At each end of a motor's stator stack, this piece insulates the iron and keeps the coils' end turns in place. Heights are from the stack's end face.

- Stack: bore 86 mm; 18 teeth 8 mm wide; slots from 45 to 57.5 mm radius with 3 mm mouths; six 2.3 mm holes at 59.4 mm radius, every 60° from a tooth's middle.
- Slot liners stand 3.5 mm out of the stack, and the wire must clear them.
- Each coil has 160 turns of 0.425 mm wire. Its end turns build up to 9.7 mm. The winding needle passes through the slot mouths.
- At the rear only: two 1 mm terminal pins a coil, 10 mm long with a knurled foot, at 59.4 mm radius, 5° either side of the tooth's middle, and a 2 mm circuit board at 12 mm height, over the wire wraps.
- The housing's bore is 123 mm round the front piece; round the rear one it is 126 mm, and 127 mm from 6 mm height.
- Windings of class 155, varnished and soldered.
- 20,000 a year for both ends.

Both ends can share one shape, so one mould makes all 20,000; the front piece simply leaves its pin holes empty. PPS-GF40 stands the winding's heat and the soldering.

A lip inside and a wall outside, both 10 mm high, hold the 9.7 mm of end turns. Between them a crown on each tooth rises 5 mm, which lifts the wire 1.5 mm over the liners' ends. Its 1.5 mm edge radii spare the enamel, and it is hollow underneath to keep the walls even. Gaps in the lip at each slot mouth let the needle through.

The outer wall is 3 mm thick at its foot to take the terminal pins, in holes 4.5 mm deep. Six stands of 2 mm carry the board above the wire wraps. Pegs on top reach 3 mm beyond the board, so it finds them before the terminal pins. Six more, 3 mm long, locate the former on the stack.

The part in CadQuery (millimetres):

```python
"""Coil former. Insulates one end of the stack (z = 0) and keeps the end turns between a lip and a wall; the rear one carries the terminal pins."""

import math
import cadquery as cq


def on_circle(d, *angles):
    return [(d / 2 * math.cos(math.radians(a)), d / 2 * math.sin(math.radians(a))) for a in angles]


DRAFT = 1
POCKET_DRAFT = 3
STATOR_BORE = 86
SLOTS, TOOTH_W, SLOT_TOP, SLOT_FLOOR, SLOT_MOUTH, SLOT_CORNER, PUNCH_R = 18, 8, 45, 57.5, 3, 0.5, 0.3
SLOT_ANGLE = 360 / SLOTS
PEGS = 6
PEG_R = 59.4
PEG_D = 2
PEG_L = 3
PEG_ANGLE = 0
LINER_OUT = 3.5
FORMER_T, FORMER_H, CROWN_W, CROWN_R = 1.5, 10, 7.6, 1.5
CROWN_H = LINER_OUT + CROWN_R
LIP_R, WALL_R = (43.3, 44.8), (57.9, 60.9)
COIL_PIN_D = 1
COIL_PIN_FIT = 0.01
COIL_PIN_IN = 4.5
COIL_PINS = on_circle(2 * PEG_R, -SLOT_ANGLE / 4, SLOT_ANGLE / 4)
STAND_W, STAND_L, STAND_H = 2.4, 5, 2  # carry the ring board over the wraps
BOARD_AT = FORMER_H + STAND_H
BOARD_T = 2


def slope(degrees):
    return math.tan(math.radians(degrees))


def around(piece, count, start=0):
    """Copies of a piece, evenly spaced about the Z axis."""
    return cq.Workplane().newObject(
        [piece.val().rotate((0, 0, 0), (0, 0, 1), start + k * 360 / count) for k in range(count)]
    )


def slot_half_width(u):
    """Between parallel teeth, at u from the axis along the slot's middle."""
    return u * slope(SLOT_ANGLE / 2) - TOOTH_W / 2 / math.cos(math.radians(SLOT_ANGLE / 2))


SLOT_SIDE = [(STATOR_BORE / 2 - 1, SLOT_MOUTH / 2), (SLOT_TOP, SLOT_MOUTH / 2), (SLOT_TOP, slot_half_width(SLOT_TOP)),
             (SLOT_FLOOR, slot_half_width(SLOT_FLOOR))]
SLOT = [(u, -v) for u, v in SLOT_SIDE] + SLOT_SIDE[::-1]


def crown_cores():
    """The hollows under the former's crowns."""
    section = cq.Sketch().rect(WALL_R[0] - LIP_R[1] - 0.6, CROWN_W - 2 * FORMER_T).vertices().fillet(1)
    core = (
        cq.Workplane("XY", origin=((LIP_R[1] + WALL_R[0]) / 2, 0, 0))
        .placeSketch(section)
        .extrude(CROWN_H - FORMER_T, taper=POCKET_DRAFT)
    )
    return around(core, SLOTS)


lean = (FORMER_H - FORMER_T) * slope(DRAFT)
former = (
    cq.Workplane("XZ")
    .polyline([(LIP_R[0], 0), (WALL_R[1], 0), (WALL_R[1] - lean, FORMER_H), (WALL_R[0] + lean, FORMER_H), (WALL_R[0], FORMER_T),
               (LIP_R[1], FORMER_T), (LIP_R[1] - lean, FORMER_H), (LIP_R[0] + lean, FORMER_H)])
    .close()
    .revolve(360, (0, 0, 0), (0, 1, 0))
)

# a rounded crown on each tooth lifts the wire over the liners' ends
foot, top = CROWN_W / 2, CROWN_W / 2 - CROWN_H * slope(DRAFT)
crown = (
    cq.Workplane("YZ", origin=(LIP_R[0] + 0.5, 0, 0))
    .polyline([(-foot, 0), (foot, 0), (top, CROWN_H), (-top, CROWN_H)])
    .close()
    .extrude(WALL_R[0] - LIP_R[0])
    .edges("|X and >Z")
    .fillet(CROWN_R)
)
former = former.union(around(crown, SLOTS)).cut(crown_cores())

slot = (
    cq.Workplane("XY")
    .polyline(SLOT)
    .close()
    .extrude(FORMER_T)
    .edges("|Z and (not >X)")
    .fillet(PUNCH_R)
    .edges("|Z and >X")
    .fillet(SLOT_CORNER)
)
former = former.cut(around(slot, SLOTS, SLOT_ANGLE / 2))

# gaps in the lip for the winding needle
gap = (
    cq.Workplane("YZ", origin=(LIP_R[0] - 1, 0, 0))
    .polyline([(-SLOT_MOUTH / 2 - 0.3, FORMER_T), (SLOT_MOUTH / 2 + 0.3, FORMER_T),
               (SLOT_MOUTH / 2 + 0.8, FORMER_H), (-SLOT_MOUTH / 2 - 0.8, FORMER_H)])
    .close()
    .extrude(3)
)
former = former.cut(around(gap, SLOTS, SLOT_ANGLE / 2))

# holes for the terminal pins, and stands for the ring board
pin_holes = (
    cq.Workplane("XY", origin=(0, 0, FORMER_H))
    .pushPoints(COIL_PINS)
    .circle((COIL_PIN_D - COIL_PIN_FIT) / 2)
    .extrude(-COIL_PIN_IN)
)
stand = (
    cq.Workplane("XY", origin=(PEG_R, 0, FORMER_H))
    .placeSketch(cq.Sketch().rect(STAND_W, STAND_L).vertices().fillet(0.5))
    .extrude(STAND_H, taper=DRAFT)
)
former = former.cut(around(pin_holes, SLOTS)).union(around(stand, PEGS, PEG_ANGLE))

# pegs into the stack, and through the ring board, which they find before the pins do
for z, length in ((0, -PEG_L), (BOARD_AT, BOARD_T + PEG_L)):
    peg = cq.Workplane("XY", origin=(PEG_R, 0, z)).circle(PEG_D / 2).extrude(length)
    former = former.union(around(peg, PEGS, PEG_ANGLE))
former = former.edges("<Z or >Z").chamfer(0.3)

result = former
```
